Front end of a small motor: it holds the front bearing, covers the coil ends and bolts to the machine. Sizes in mm, rearward from the mounting face and out from the axis.

- Machine: four 5 mm holes on a 47.14 square, M4 cap screws (7 mm heads) from behind; pilot 38.1 ±0.05, 1.6 forward; 57 square at most.
- Bearing: 22 x 7, from 2 to 9; 120 N across, 45 N forward. An 8 mm shaft passes through.
- Steel stack: begins at 12, 55.8 square, with corners hollowed to 19.1 from the axis, which lets the M4 screws in; bore honed to 35 ±0.0055. The bearing's seat must lie within 0.025 of this bore's axis.
- Rotor: 34.84 across, begins at 13.7.
- Coil ends: from 7 to 12, between 19 off the axis and an octagon 51.6 across its flats.
- Four M3 screws at (±16, ±25.2), heads 5.6 x 2.4, sunk below the face.
- 200,000 a year.

The bearing has to follow the stack's bore, so the bell centres itself there. Its hub ends in a 34.99 mm spigot, 1.2 mm past the rim, which stops 0.5 mm short of the rotor. Spigot and 22.007 mm bearing seat are turned in one chucking; two set-ups would put their error between them. The seat is held to the spigot within a 0.025 band, so it stands 0.0125 off at most. The spigot, ±0.008, has up to 0.0235 of play in the bore, which adds 0.012: 0.0245 in all, just inside the 0.025 allowed.

At 200,000 a year the body is die-cast in A380, with 1° of draft outside and 2.5° inside, and 0.5 mm of stock on the turned faces. It is painted before turning, so the seats stay bare.

The forward push lands on a shoulder at 2 mm. A recess 17 mm across keeps the inner ring free. The flange is 5 mm thick, and the corners behind it are hollowed for the M4 heads. Pockets 2.8 mm deep sink the M3 heads 0.4 mm below the face. An undercut at the pilot's root lets a sharp-edged plate seat. The coil room is 8.5 mm deep, which leaves 3.5 mm before the coil ends.

The part in CadQuery (millimetres):

```python
"""Front bell."""

import math
import cadquery as cq

FRAME = 56.4
FLANGE_T = 5
FLANGE_R = 1.2
EDGE_BREAK = 0.3  # round the turned face and its screw pockets
MOUNT_PITCH = 47.14
MOUNT_D = 5
MOUNT_SINK = 5.8
PILOT_D = 38.1
PILOT_H = 1.6
PILOT_RELIEF = 0.15  # undercut at the pilot's root, so that a sharp-edged plate seats
BELL_L = 12
FRONT_CORNER_AT = 18.8  # the front bell is hollowed further, which leaves a step at its seam
CORNER_R = 5.5
LOBE_R = 2
TIE_X = 16
TIE_Y = 25.2
TIE_HOLE = 3.4
POCKET_W = 7
POCKET_DEPTH = 2.8
OUTER_DRAFT = 1
INNER_DRAFT = 2.5
FACE_STOCK = 0.5  # cast on, and turned off again
ROUND_STOCK = 0.3
CAST_FILLET = 1
ROOM_AT = 26.2  # from the axis to the eight walls round the coil ends
ROOM_R = 2
FRONT_FLOOR = 3.5
SPIGOT_H = 1.2  # the hub's end centres the bell in the stator bore
SPIGOT_PLAY = 0.01
SPIGOT_RELIEF = 0.2
SEAT_PLAY = 0.007  # the middle of H6: the outer rings slide
RECESS_D = 17  # clears the inner ring
RECESS_DEPTH = 0.5
SHAFT_HOLE = 10.5
CORED_D = 4.4  # mounting holes as cast
LEAD_IN = 0.3
BORE = 35
POLES = 8
POLE_PITCH = 360 / POLES
BEARING_D = 22
FRONT_BEARING_AT = 2
TIE_PLACES = [(i * TIE_X, j * TIE_Y) for i in (-1, 1) for j in (-1, 1)]
MOUNT_PLACES = [(i * MOUNT_PITCH / 2, j * MOUNT_PITCH / 2) for i in (-1, 1) for j in (-1, 1)]


def tan(degrees):
    return math.tan(math.radians(degrees))


def body_outline(width, corner):
    """The square with four hollowed corners that stack and bells share."""
    return (
        cq.Sketch()
        .rect(width, width)
        .rarray(width, width, 2, 2)
        .rect(width - 2 * corner, width - 2 * corner, mode="s")
        .reset()
        .vertices("not(<X or >X or <Y or >Y)")
        .fillet(CORNER_R)
        .reset()
        .vertices("<X or >X or <Y or >Y")
        .fillet(LOBE_R)
        .reset()
    )


def octagon(apothem, radius):
    return (
        cq.Sketch()
        .regularPolygon(apothem / math.cos(math.pi / POLES), POLES, POLE_PITCH / 2)
        .vertices()
        .fillet(radius)
        .reset()
    )


def half_section(points):
    """A profile of (radius, z) points, ready to revolve."""
    return cq.Sketch().polygon([*points, points[0]])


def turned(section):
    return cq.Workplane("XZ").placeSketch(section).revolve(360, (0, 0, 0), (0, 1, 0))


RIM_CAST = BELL_L + FACE_STOCK
HUB_END = BELL_L + SPIGOT_H
SPIGOT_D = BORE - SPIGOT_PLAY
SEAT_D = BEARING_D + SEAT_PLAY


def bell_room(floor):
    """The ring-shaped hollow that takes the coil ends."""
    return (
        cq.Workplane("XY", origin=(0, 0, RIM_CAST))
        .placeSketch(octagon(ROOM_AT, ROOM_R))
        .extrude(floor - RIM_CAST, taper=INNER_DRAFT)
        .faces("<Z")
        .edges()
        .fillet(CAST_FILLET)
    )


def bell_hub(floor):
    """The hub as cast, standing on the floor of the hollow."""
    top = HUB_END + FACE_STOCK
    tip = SPIGOT_D / 2 + ROUND_STOCK
    root = tip + (top - floor) * tan(INNER_DRAFT)
    section = half_section([(0, floor - 1), (root + 2, floor - 1), (root + 2, floor), (root, floor), (tip, top), (0, top)])
    section = section.vertices(cq.selectors.NearestToPointSelector((root, floor, 0))).fillet(CAST_FILLET).reset()
    return turned(section)


def bell_core(seat, face):
    """Bearing pocket and shaft hole as cast."""
    top, low = HUB_END + FACE_STOCK, seat + FACE_STOCK
    mouth, hole = SEAT_D / 2 - ROUND_STOCK, SHAFT_HOLE / 2 - ROUND_STOCK
    corner = mouth - (top - low) * tan(INNER_DRAFT)
    section = half_section([(0, face), (hole - (low - face) * tan(2 * INNER_DRAFT), face), (hole, low), (corner, low), (mouth, top), (0, top)])
    section = section.vertices(cq.selectors.NearestToPointSelector((corner, low, 0))).fillet(CAST_FILLET).reset()
    return turned(section)


def bell_inside_cut(seat, face):
    """What the lathe takes off in one chucking: rim, spigot, bearing seat, recess and shaft hole."""
    spigot, bore, top = SPIGOT_D / 2, SEAT_D / 2, HUB_END + 2 * FACE_STOCK
    return half_section([
        (0, face), (SHAFT_HOLE / 2, face), (SHAFT_HOLE / 2, seat - RECESS_DEPTH), (RECESS_D / 2, seat - RECESS_DEPTH), (RECESS_D / 2, seat),
        (bore, seat), (bore, HUB_END - LEAD_IN), (bore + LEAD_IN, HUB_END),
        (spigot - LEAD_IN, HUB_END), (spigot, HUB_END - LEAD_IN), (spigot, BELL_L - SPIGOT_RELIEF),
        (ROOM_AT - 2, BELL_L - SPIGOT_RELIEF), (ROOM_AT - 2, BELL_L), (FRAME, BELL_L), (FRAME, top), (0, top)])


def screw_pockets():
    """Four pockets for the screw heads, open to the flange's edge."""
    return (
        cq.Workplane("XY", origin=(0, 0, -FACE_STOCK))
        .rarray(2 * TIE_X, 2 * TIE_Y + POCKET_W, 2, 2)
        .slot2D(2 * POCKET_W, POCKET_W, 90)
        .extrude(FACE_STOCK + POCKET_DEPTH, taper=INNER_DRAFT)
        .faces(">Z")
        .edges()
        .fillet(CAST_FILLET / 2)
    )


def cored_holes():
    return (
        cq.Workplane("XY", origin=(0, 0, -FACE_STOCK))
        .pushPoints(MOUNT_PLACES)
        .circle(CORED_D / 2)
        .extrude(FLANGE_T + FACE_STOCK, taper=2 * INNER_DRAFT)
    )


def front_casting():
    base = cq.Workplane("XY", origin=(0, 0, -FACE_STOCK))
    flange = cq.Sketch().rect(FRAME, FRAME).vertices().fillet(FLANGE_R).reset()
    body = base.placeSketch(body_outline(FRAME, FRONT_CORNER_AT)).extrude(FACE_STOCK + RIM_CAST, taper=OUTER_DRAFT, combine=False)
    boss = base.circle(PILOT_D / 2 + FACE_STOCK).extrude(FACE_STOCK - PILOT_H, taper=2 * INNER_DRAFT, combine=False)
    return (
        base.placeSketch(flange)
        .extrude(FACE_STOCK + FLANGE_T, taper=OUTER_DRAFT, combine=False)
        .union(body)
        .union(boss)
        .cut(bell_room(FRONT_FLOOR))
        .union(bell_hub(FRONT_FLOOR))
        .cut(bell_core(FRONT_BEARING_AT, -PILOT_H))
        .cut(screw_pockets())
        .cut(cored_holes())
    )


pilot = PILOT_D / 2
face = half_section([(pilot - LEAD_IN, -PILOT_H), (pilot, LEAD_IN - PILOT_H), (pilot, -4 * PILOT_RELIEF), (pilot - PILOT_RELIEF, -2 * PILOT_RELIEF),
                     (pilot - PILOT_RELIEF, 0), (FRAME, 0), (FRAME, -PILOT_H)])
bell = front_casting().cut(turned(bell_inside_cut(FRONT_BEARING_AT, -PILOT_H))).cut(turned(face))

rim = bell.faces("|Z").faces(">Z[1]").val().outerWire()
bell = bell.newObject(rim.Edges()).chamfer(EDGE_BREAK)

underside = cq.Workplane(cq.Plane(origin=(0, 0, 0), xDir=(1, 0, 0), normal=(0, 0, -1)))
bell = (
    bell.copyWorkplane(underside)
    .pushPoints(MOUNT_PLACES)
    .cskHole(MOUNT_D, MOUNT_SINK, 90, depth=FLANGE_T)
    .pushPoints(TIE_PLACES)
    .hole(TIE_HOLE)
)

result = bell
```
